- Carries the crankshaft and upright cylinder of a small belt-driven water pump, on a wooden board. Datum: board z = 0; x along the shaft, zero midway between its bearings.
- Shaft: 9.96 mm journals at z = 130. Rotating hubs face the bearings at x = ±32.6, with 0.1 mm clear at each end.
- Two bearing caps, 15 mm long, centred at x = ±25 and split at shaft height. M4 x 10 screws at y = ±17 pass 5.5 mm ears; 3 x 8 mm dowels at y = -8.5 and +10 go 5.5 mm deep.
- Cylinder: axis x = -60, foot 23 x 33 mm at z = 4.5. Two M3 x 8 countersunk screws from below, y = ±12.
- Loads: belt 40 N sideways at x = 52; crank 60 N vertical at x = -47; hose push 100 N along y at z = 37.5.
- Four M5 board screws. Footprint limit 165 x 110 mm; whole pump 2 kg.
- Indoors, oil and splashes. 300 a year.

The two bearings must stay in line 130 mm above the board, within a 2 kg pump. I choose one grey iron sand casting, painted black, because oiled iron can carry the shaft without bushes. The crank-side load is 60 x 72/50 = 86 N, only 0.6 MPa on a 10 x 15 mm bearing.

A drum of 77 mm diameter steps up to a 60 mm column. Both are cored to 4 mm walls and open underneath. Windows front and back leave two arms, and a cone inside the column backs each bearing.

The plate has draft toward a parting line along its middle. The pump's end is milled flat at 4.5 mm, so the cylinder stands square. Countersinks sink the M3 heads 0.2 mm into the underside, clear of the board. Four 5.5 mm holes take the M5 screws. Both bearings are reamed in one pass with their caps fitted.

The model, in FreeCAD:

```python
"""Pedestal."""

from math import cos, radians, sin, tan
import FreeCAD as App
import Part
from FreeCAD import Vector

M3, M4 = 3, 4  # ISO 261 threads
PITCH = {M3: 0.5, M4: 0.7}
CORE = {d: round(d - pitch, 1) for d, pitch in PITCH.items()}  # tap drills
CLEAR = {M3: 3.4, M4: 4.5}  # clearance holes
SUNK_D = 6.72
REAM, REAM_SHORT = 0.2, 0.7  # a reamer's stock, and how far it stops short of the drill
TAP_LEAD, TAP_SHORT, SCREW_SPARE = 3, 1.5, 0.3  # a tap's lead and how far it stops short of the drill, in pitches; full thread beyond a screw's tip
BASE_X0, BASE_X1, BASE_W, BASE_T, BASE_R, BASE_EDGE = -88.5, 52.5, 98, 4.5, 3, 2
CROWN, BASE_DRAFT = 1, 0.9  # draft: the plate rises and lengthens toward its parting line
BOLT_D, BOLT_X, BOLT_Y = 5.5, (-76, 41), 39.5
SEAT_X, SEAT_R = -40, 2  # the flat pump seat ends here
DRUM_R, DRUM_FILLET = 38.5, 8
FOOT_Z = 25  # the drum is made with the plate up to here, with the column above
BEAD_Z, BEAD_CORNER, BEAD_ROUND, BEAD_ROOT = 50.5, (44, 56), 5.5, 1.5  # bead round the drum
COLUMN_R, COLUMN_Z, COLUMN_TOP, COVE_R = 30, 65, 127, 6
WALL, SHOULDER_Z = 4, (58, 62.5)  # hollow and open underneath
GUSSET_R, GUSSET_X = (9, 14.5), (20.5, 27.5)  # cone under each bearing
RIM_D, RIM_R, RIM_BLEND = 8, 29.5, 31  # bead round the windows: size, radius of its path, slope of its flank
WINDOW = [(0, 79.5), (23, 84), (36, 92), (45.5, 103), (51, 115), (54, 128)]  # its path: degrees from the front, height
SHAFT_Z, SHAFT_D = 130, 10
HEAD_X, HEAD_L, HEAD_R, HEAD_FILLET = 25, 15, 9.5, 2
EAR_Y, EAR_R, EAR_SWELL, EAR_T, EAR_BELOW, EAR_ROUND = 17, 5.7, 0.5, 5.5, 7.5, 3.5
CAP_SCREW_L = 10
CAP_TAP = CAP_SCREW_L - EAR_T + SCREW_SPARE + TAP_LEAD * PITCH[M4]
CAP_DRILL = CAP_TAP + TAP_SHORT * PITCH[M4]
DOWEL_D = 3
DOWEL_IN = 5.5
DOWEL_Y = (-8.5, 10)  # unequal, so that a cap goes on one way round
PUMP_X = -60
SCREW_Y = 12
FOOT_SINK = 0.2
WINDOW_PATH = [(-a, z) for a, z in WINDOW[:0:-1]] + WINDOW
BOLTS = [(x, side * BOLT_Y) for x in BOLT_X for side in (-1, 1)]
CAP_SCREWS = [(x, y) for x in (-HEAD_X, HEAD_X) for y in (-EAR_Y, EAR_Y)]
DOWELS = [(x, y) for x in (-HEAD_X, HEAD_X) for y in DOWEL_Y]
PUMP_SCREWS = [(PUMP_X, -SCREW_Y), (PUMP_X, SCREW_Y)]
SINK_D = SUNK_D + 2 * FOOT_SINK
ORIGIN, AXIS_X, AXIS_Y, AXIS_Z = Vector(0, 0, 0), Vector(1, 0, 0), Vector(0, 1, 0), Vector(0, 0, 1)


def line(start, end):
    return Part.LineSegment(start, end).toShape()


def spline(points):
    curve = Part.BSplineCurve()
    curve.interpolate(points)
    return curve


def polygon_face(points, fillets=()):
    """Flat face from its corners; fillets are (number of a point, size)."""
    sizes = dict(fillets)
    corners = []
    for i, corner in enumerate(points):
        if i not in sizes:
            corners.append((corner, None, corner))
            continue
        size = sizes[i]
        back = (points[i - 1] - corner).normalize()
        ahead = (points[(i + 1) % len(points)] - corner).normalize()
        half = back.getAngle(ahead) / 2
        reach = size / tan(half)
        middle = corner + (back + ahead).normalize() * (size / sin(half) - size)
        corners.append((corner + back * reach, middle, corner + ahead * reach))
    edges = []
    for i, (start, middle, end) in enumerate(corners):
        edges.append(line(corners[i - 1][2], start))
        if middle is not None:
            edges.append(Part.Arc(start, middle, end).toShape())
    return Part.Face(Part.Wire(edges))


def turned(*points, fillets=()):
    """A turned piece from (radius, z) points; fillets are (number of a point, size)."""
    half = polygon_face([Vector(r, 0, z) for r, z in points], fillets)
    return half.revolve(ORIGIN, AXIS_Z, 360)


def blind_hole(d, depth, drill_d, drill_depth, point=140):
    """Tapped or reamed down from z = 0, over a deeper drilled hole with its point."""
    return turned(
        (0, 0), (d / 2, 0), (d / 2, -depth), (drill_d / 2, -depth), (drill_d / 2, -drill_depth),
        (0, -drill_depth - drill_d / 2 * tan(radians(90 - point / 2))),
    )


def reamed_hole(d, depth):
    return blind_hole(d, depth, d - REAM, depth + REAM_SHORT)


def ears(height, edge):
    """The two screw ears of a bearing with their drafted web, up or down from the joint face."""
    tip, middle = EAR_Y + EAR_R, EAR_R + EAR_SWELL
    outline = [(middle, 0), (EAR_R, tip), (-EAR_R, tip), (-middle, 0), (-EAR_R, -tip), (EAR_R, -tip)]
    web = polygon_face(
        [Vector(x, y, 0) for x, y in outline],
        fillets=[(i, EAR_R - 0.1) for i in (1, 2, 4, 5)],
    ).extrude(Vector(0, 0, height))
    end = max(web.Faces, key=lambda face: face.CenterOfMass.z / height)
    return web.makeFillet(edge, end.Edges)


def window_rim():
    """The bead along the front window, with a flank that runs out into the column."""
    path = spline([Vector(RIM_R * sin(radians(a)), -RIM_R * cos(radians(a)), z) for a, z in WINDOW_PATH])
    length = path.length()
    blend = radians(RIM_BLEND)
    touch = (RIM_D / 2 * sin(blend), RIM_D / 2 * cos(blend))
    flank_end = (touch[0] + 1.5 * RIM_D * cos(blend), touch[1] - 1.5 * RIM_D * sin(blend))
    sections = []
    for i in range(25):
        at, along = path.getD1(path.parameterAtDistance(length * i / 24, path.FirstParameter))
        across = along.cross(Vector(at.x, at.y, 0)).normalize()
        outward = across.cross(along).normalize()
        start, left, bottom, end = [
            at + across * u + outward * v
            for u, v in (touch, (-RIM_D / 2, 0), (0, -RIM_D / 2), flank_end)
        ]
        sections.append(Part.Wire([Part.Arc(start, left, bottom).toShape(), line(bottom, end), line(end, start)]))
    return Part.makeLoft(sections, True, False, False, 8)


def window(near=8, far=36):
    """The front window, cut along the column's radii."""
    sections = []
    for y in (near, far):
        edge = [Vector(y * tan(radians(a)), -y, z) for a, z in WINDOW_PATH]
        right, left = edge[-1] + Vector(0, 0, 10), edge[0] + Vector(0, 0, 10)
        sections.append(
            Part.Wire([spline(edge).toShape(), line(edge[-1], right), line(right, left), line(left, edge[0])])
        )
    return Part.makeLoft(sections, True, True)


def column():
    """Drum, bead, cove and column, solid."""
    return turned(
        (0, FOOT_Z), (DRUM_R, FOOT_Z), (DRUM_R, BEAD_Z), BEAD_CORNER, (COLUMN_R, COLUMN_Z), (COLUMN_R, COLUMN_TOP), (0, COLUMN_TOP),
        fillets=[(2, BEAD_ROOT), (3, BEAD_ROUND), (4, COVE_R)],
    )


def room():
    """The hollow of the pedestal, less a gusset under each bearing."""
    drum, neck = DRUM_R - WALL, COLUMN_R - WALL
    hollow = turned(
        (0, -1), (drum, -1), (drum, SHOULDER_Z[0]), (neck, SHOULDER_Z[1]), (neck, SHAFT_Z + 1), (0, SHAFT_Z + 1),
        fillets=[(2, WALL - 1), (3, 2 * WALL)],
    )
    for side in (-1, 1):
        hollow = hollow.cut(
            Part.makeCone(*GUSSET_R, GUSSET_X[1] - GUSSET_X[0],
                          Vector(side * GUSSET_X[0], 0, SHAFT_Z), Vector(side, 0, 0))
        )
    return hollow


def bearing_head():
    """The lower half of a bearing, with its joint face at z = 0."""
    x = -HEAD_L / 2
    start, bottom, end = Vector(x, -HEAD_R, 0), Vector(x, 0, -HEAD_R), Vector(x, HEAD_R, 0)
    half = Part.Face(Part.Wire([Part.Arc(start, bottom, end).toShape(), line(end, start)]))
    return half.extrude(Vector(HEAD_L, 0, 0)).fuse(ears(-EAR_BELOW, EAR_ROUND)).removeSplitter()


def under_head(edge):
    """True where a bearing meets the outside of the column."""
    center = edge.CenterOfMass
    return COLUMN_R - 0.6 < abs(center.x) < COLUMN_R and SHAFT_Z - HEAD_R < center.z < SHAFT_Z - EAR_BELOW


def drum_foot(edge):
    """True where the drum meets the sloping top of the plate."""
    return isinstance(edge.Curve, Part.Ellipse) and abs(edge.CenterOfMass.x) < DRUM_R


def pedestal_outside():
    """Plate and column, solid: the front half of the plate, mirrored about the parting."""
    y, lean = BASE_W / 2, BASE_DRAFT
    plan = polygon_face(
        [Vector(BASE_X0, -y, 0), Vector(BASE_X1, -y, 0), Vector(BASE_X1 + 2 * lean, y, 0), Vector(BASE_X0 - 2 * lean, y, 0)],
        fillets=[(i, BASE_R) for i in range(4)],
    )
    below_crown = polygon_face(
        [Vector(-BASE_W, -BASE_W, -1), Vector(-BASE_W, BASE_W, -1),
         Vector(-BASE_W, BASE_W, BASE_T + 3 * CROWN), Vector(-BASE_W, -BASE_W, BASE_T - CROWN)]
    ).extrude(Vector(2 * BASE_W, 0, 0))
    body = plan.extrude(Vector(0, 0, 2 * BASE_T)).common(below_crown)
    top = max(body.Faces, key=lambda face: face.CenterOfMass.z)
    body = body.makeFillet(BASE_EDGE, top.Edges)
    body = body.fuse(Part.makeCylinder(DRUM_R, FOOT_Z - 1, Vector(0, 0, 1)))
    body = body.makeFillet(DRUM_FILLET, [edge for edge in body.Edges if drum_foot(edge)])
    front = Part.makeBox(4 * BASE_W, BASE_W, 2 * BASE_W, Vector(-2 * BASE_W, -BASE_W, -BASE_W))
    half = body.common(front)
    return half.fuse([half.mirror(ORIGIN, AXIS_Y), column()]).removeSplitter()


seat = Part.makeBox(BASE_W, 2 * BASE_W, BEAD_Z / 2, Vector(SEAT_X - BASE_W, -BASE_W, BASE_T))
seat = seat.makeFillet(SEAT_R, [edge for edge in seat.Edges if edge.BoundBox.YLength > BASE_W])
pedestal = pedestal_outside().cut(seat)

opening, rim = window(), window_rim()
for angle in (0, 180):
    pedestal = pedestal.cut(opening.rotated(ORIGIN, AXIS_Z, angle))
for angle in (0, 180):
    pedestal = pedestal.fuse(rim.rotated(ORIGIN, AXIS_Z, angle))
pedestal = pedestal.cut(room())

head = bearing_head()
for x in (-HEAD_X, HEAD_X):
    pedestal = pedestal.fuse(head.translated(Vector(x, 0, SHAFT_Z)))
pedestal = pedestal.makeFillet(HEAD_FILLET, [edge for edge in pedestal.Edges if under_head(edge)])

shaft = Part.makeCylinder(SHAFT_D / 2, 4 * HEAD_X, Vector(-2 * HEAD_X, 0, SHAFT_Z), AXIS_X)
pedestal = pedestal.cut(shaft)
cap_hole = blind_hole(M4, CAP_TAP, CORE[M4], CAP_DRILL)
for x, y in CAP_SCREWS:
    pedestal = pedestal.cut(cap_hole.translated(Vector(x, y, SHAFT_Z)))
dowel_hole = reamed_hole(DOWEL_D, DOWEL_IN)
for x, y in DOWELS:
    pedestal = pedestal.cut(dowel_hole.translated(Vector(x, y, SHAFT_Z)))

for x, y in BOLTS:
    pedestal = pedestal.cut(Part.makeCylinder(BOLT_D / 2, 2 * BASE_T, Vector(x, y, 0)))
for x, y in PUMP_SCREWS:
    pedestal = pedestal.cut(Part.makeCylinder(CLEAR[M3] / 2, 2 * BASE_T, Vector(x, y, 0)))
    pedestal = pedestal.cut(Part.makeCone(SINK_D / 2, 0, SINK_D / 2, Vector(x, y, 0)))

result = pedestal
Part.show(result)
```
